This shield bolts a servomotor to its machine and holds the shaft's fixed bearing; from the mounting face, z = 0, it needs an 80 j6 pilot 3 mm high and a 90 mm square flange with four 7 mm holes on a 100 mm circle, for M6 bolts put in from behind. A 47 x 14 mm bearing starts at z = 10, and its retainer, with three M3 screws on a 57 mm circle, wants it 1.6 mm proud, with the seat's floor and the hub's face each held to ±0.02 mm from the joint face at z = 23; a ring with an 82 mm bore meets the shield at z = 23, with M5 tie screws at (-40, 25) and each quarter turn, heads sunk, and 4 mm pins at (-40, -25) and (25, -40) reaching 3 mm in. The bearing brings 785 N radially and 200 N forward at about 90 °C, a 20 mm shaft with a 27 mm circlip runs through, and 600 are made a year.

Every face that matters is round or flat, so I turn the shield from square 6061-T6 bar and mill the rest; 600 a year don't call for a casting.

The bearing's bore is 46.98 mm, 0.02 tight. Heating the shield to 80 °C opens it by 47 x 23e-6 x 60 = 0.065 mm, enough to slip it on. With both at 90 °C the aluminium outgrows the steel ring by 47 x 11e-6 x 70 = 0.036 mm, so the seat is then 0.016 loose, and the retainer's clamping holds the ring. The hub ends at z = 22.4, which leaves the bearing 1.6 proud for its retainer; I turn the seat's floor and the hub's face to ±0.02 from the joint face, so that even a narrow ring is clamped.

The flange is 9 mm thick. Behind it the corners are cut back to 29 mm from the axis, so a 10 mm bolt head clears the walls by 1.4. The tie screws' heads lie in pockets 7 deep, open to the sides.

A spigot of 81.93 x 2.2 mm centres the shield in the ring within 0.035. Six pockets lighten the back and leave ribs at least 6 mm thick, three of which take the retainer's screws. The shaft's hole is 21 mm, a 0.5 gap, with a 32 mm seat in front for a lip seal.

CAD program (build123d, mm):

```python
"""Front shield. Flange, pilot and fixed bearing's seat."""

import math
from build123d import *

FRAME = 90
FRONT_SHIELD_L = 23
RELIEF, RELIEF_R, RELIEF_EDGE_R = 29, 6, 1  # corner reliefs for the mounting bolts
LEAD = 0.5  # lead-in chamfers
SLIP = 0.07  # play of spigots, off the male part
FLANGE_T, FLANGE_CORNER_D = 9, 120
PILOT_D, PILOT_H = 80, 3  # j6
BOLT_PCD, BOLT_HOLE_D = 100, 7
DISH_D, DISH_FLOOR_D, DISH_FLOOR, DISH_BLEND = 72, 65, 2, 3
SEAL_SEAT_D, SEAL_FLOOR, SHAFT_HOLE_D = 32, 7, 21  # the seat also takes the optional 20 x 32 lip seal
CLIP_ROOM_D, CLIP_ROOM_AT = 30, 8.2  # for the shaft's circlip
TIE_X = -40
TIE_Y = 25
TIE_HOLE_D = 5.5
TIE_POCKET_W, TIE_POCKET_DEPTH = 10, 7
DOWEL_HOLE_D, DOWEL_HOLE_DEPTH = 4.3, 4  # in the shields
RING_BORE, SPIGOT_L, SPIGOT_BORE = 82, 2.2, 78
FRONT_BEARING = (20, 47, 14, 28.6, 7.94)  # 6204: bore, outside, width, inner ring's land, ball
FRONT_BEARING_AT = 10
GREASE_ROOM_D, GREASE_ROOM_AT = 41, 9.3
FRONT_BORE_D, HUB_END = FRONT_BEARING[1] - 0.02, 22.4  # N6: the shield is shrunk on at 80 C
RETAINER_PCD = 57
RETAINER_SCREW_D = 3
FRONT_POCKET_ANGLES = range(0, 360, 60)
FRONT_POCKET_R, FRONT_POCKET_W, FRONT_POCKET_ARC, FRONT_POCKET_FLOOR = 33, 11, 30, 7
TAPPED = {2.5: (2.05, 5.7, 6.4), 3: (2.5, 6.4, 7.3), 4: (3.3, 8.3, 9.5), 6: (5, 16, 20)}
DRILL_POINT = 118
SEAM_OFFSET, GROOVE_W, GROOVE_DEPTH, GROOVE_R = 20, 4.2, 1.2, 0.3
UP = (Align.CENTER, Align.CENTER, Align.MIN)


def turned(point, angle):
    """A point of the XY plane, turned about the origin."""
    c, s = math.cos(math.radians(angle)), math.sin(math.radians(angle))
    return (point[0] * c - point[1] * s, point[0] * s + point[1] * c, *point[2:])


def circle_of(radius, count, start=0):
    return [turned((radius, 0), start + 360 * k / count) for k in range(count)]


def rounded(corners):
    """A face from corners (x, y) or (x, y, radius)."""
    face = Face(Wire.make_polygon([c[:2] for c in corners]))
    for radius in {c[2] for c in corners if len(c) > 2}:
        spots = [Vector(c[:2]) for c in corners if c[2:] == (radius,)]
        face = face.fillet_2d(radius, [v for v in face.vertices() if any((Vector(v) - s).length < 1e-6 for s in spots)])
    return face if face.normal_at().Z > 0 else -face


def half_section(points):
    """The face to revolve about Z, from (diameter, z) or (diameter, z, radius) points."""
    return Plane.XZ * rounded([(d / 2, *rest) for d, *rest in points])


def blind_hole(d, depth, tap_drill=None, drilled=None):
    """The room of a drilled, or drilled and tapped, hole that goes down from z = 0."""
    core, floor = tap_drill or d, drilled or depth
    step = [(core, -depth), (core, -floor)] if tap_drill else []
    point = core / 2 / math.tan(math.radians(DRILL_POINT / 2))
    return Solid.revolve(half_section([(0, 0), (d, 0), (d, -depth), *step, (0, -floor - point)]), 360, Axis.Z)


def tapped_hole(d):
    tap_drill, depth, drilled = TAPPED[d]
    return blind_hole(d, depth, tap_drill, drilled)


QUARTERS = (0, 90, 180, 270)
BOLTS = circle_of(BOLT_PCD / 2, 4, 45)
TIES = [turned((TIE_X, TIE_Y), a) for a in QUARTERS]
DOWELS = [turned((-TIE_X, TIE_Y), a) for a in QUARTERS[2:]]  # a quarter turn apart: the shield fits its ring one way only
RETAINER_SCREWS = circle_of(RETAINER_PCD / 2, 3, 30)


def relieved_square(width, grooves=False):
    """Corners of the body's section, with its four reliefs; grooves=True would add weld grooves, which this shield doesn't have."""
    h, side = width / 2, []
    for y in (-SEAM_OFFSET, SEAM_OFFSET) if grooves else ():
        low, high, floor = y - GROOVE_W / 2, y + GROOVE_W / 2, h - GROOVE_DEPTH
        side += [(h, low, GROOVE_R), (floor, low, GROOVE_R), (floor, high, GROOVE_R), (h, high, GROOVE_R)]
    side += [(h, RELIEF, RELIEF_EDGE_R), (RELIEF, RELIEF, RELIEF_R), (RELIEF, h, RELIEF_EDGE_R)]
    return [turned(p, a) for a in QUARTERS for p in side]


def arc_slot(radius, width, arc, angle):
    """A round-ended pocket along a circle."""
    with BuildSketch() as slot:
        with BuildLine():
            middle = CenterArc((0, 0), radius, angle - arc / 2, arc)
        SlotArc(middle, width)
    return slot.sketch


FRONT_SHIELD_FACE = [(DISH_D, -PILOT_H), (PILOT_D - 2 * LEAD, -PILOT_H), (PILOT_D, LEAD - PILOT_H), (PILOT_D, 0), (FLANGE_CORNER_D, 0)]
FRONT_SHIELD_DISH = [(DISH_D, -PILOT_H), (DISH_FLOOR_D, DISH_FLOOR, DISH_BLEND), (SEAL_SEAT_D + 0.6, DISH_FLOOR), (SEAL_SEAT_D, DISH_FLOOR + 0.3), (SEAL_SEAT_D, SEAL_FLOOR), (SHAFT_HOLE_D, SEAL_FLOOR)]
SPIGOT_END = FRONT_SHIELD_L + SPIGOT_L
FRONT_SHIELD_BACK = [(RING_BORE - SLIP - 0.6, SPIGOT_END), (RING_BORE - SLIP, SPIGOT_END - 0.3), (RING_BORE - SLIP, FRONT_SHIELD_L), (FLANGE_CORNER_D, FRONT_SHIELD_L)]
FRONT_SHIELD_BORE = [(SPIGOT_BORE + 2 * LEAD, SPIGOT_END), (SPIGOT_BORE, SPIGOT_END - LEAD), (SPIGOT_BORE, HUB_END), (FRONT_BORE_D + 2 * LEAD, HUB_END), (FRONT_BORE_D, HUB_END - LEAD), (FRONT_BORE_D, FRONT_BEARING_AT),
                     (GREASE_ROOM_D, FRONT_BEARING_AT), (GREASE_ROOM_D, GREASE_ROOM_AT), (CLIP_ROOM_D, GREASE_ROOM_AT), (CLIP_ROOM_D, CLIP_ROOM_AT), (SHAFT_HOLE_D, CLIP_ROOM_AT)]

pockets = [arc_slot(FRONT_POCKET_R, FRONT_POCKET_W, FRONT_POCKET_ARC, a) for a in FRONT_POCKET_ANGLES]
with BuildPart() as part:
    revolve(half_section(FRONT_SHIELD_FACE + FRONT_SHIELD_BACK[::-1] + FRONT_SHIELD_BORE + FRONT_SHIELD_DISH[:0:-1]), Axis.Z)
    Box(FRAME, FRAME, 2 * SPIGOT_END, mode=Mode.INTERSECT)
    with BuildSketch(Plane.XY.offset(FLANGE_T)):
        Circle(FLANGE_CORNER_D)
        add(rounded(relieved_square(FRAME)), mode=Mode.SUBTRACT)
    extrude(amount=FRONT_SHIELD_L, mode=Mode.SUBTRACT)
    with BuildSketch():
        with PolarLocations(0, 4):
            with Locations((TIE_X - TIE_POCKET_W / 2, TIE_Y)):
                SlotCenterToCenter(TIE_POCKET_W, TIE_POCKET_W)
    extrude(amount=TIE_POCKET_DEPTH, mode=Mode.SUBTRACT)
    with Locations(*BOLTS):
        Cylinder(BOLT_HOLE_D / 2, FLANGE_T, align=UP, mode=Mode.SUBTRACT)
    with Locations(*TIES):
        Cylinder(TIE_HOLE_D / 2, FRONT_SHIELD_L, align=UP, mode=Mode.SUBTRACT)
    with Locations(*[(*p, FRONT_SHIELD_L) for p in DOWELS]):
        add(blind_hole(DOWEL_HOLE_D, DOWEL_HOLE_DEPTH), mode=Mode.SUBTRACT)
    with Locations(*[(*p, HUB_END) for p in RETAINER_SCREWS]):
        add(tapped_hole(RETAINER_SCREW_D), mode=Mode.SUBTRACT)
    with BuildSketch(Plane.XY.offset(FRONT_POCKET_FLOOR)):  # pockets between six ribs
        add(pockets)
    extrude(amount=SPIGOT_END, mode=Mode.SUBTRACT)

result = part.part
```
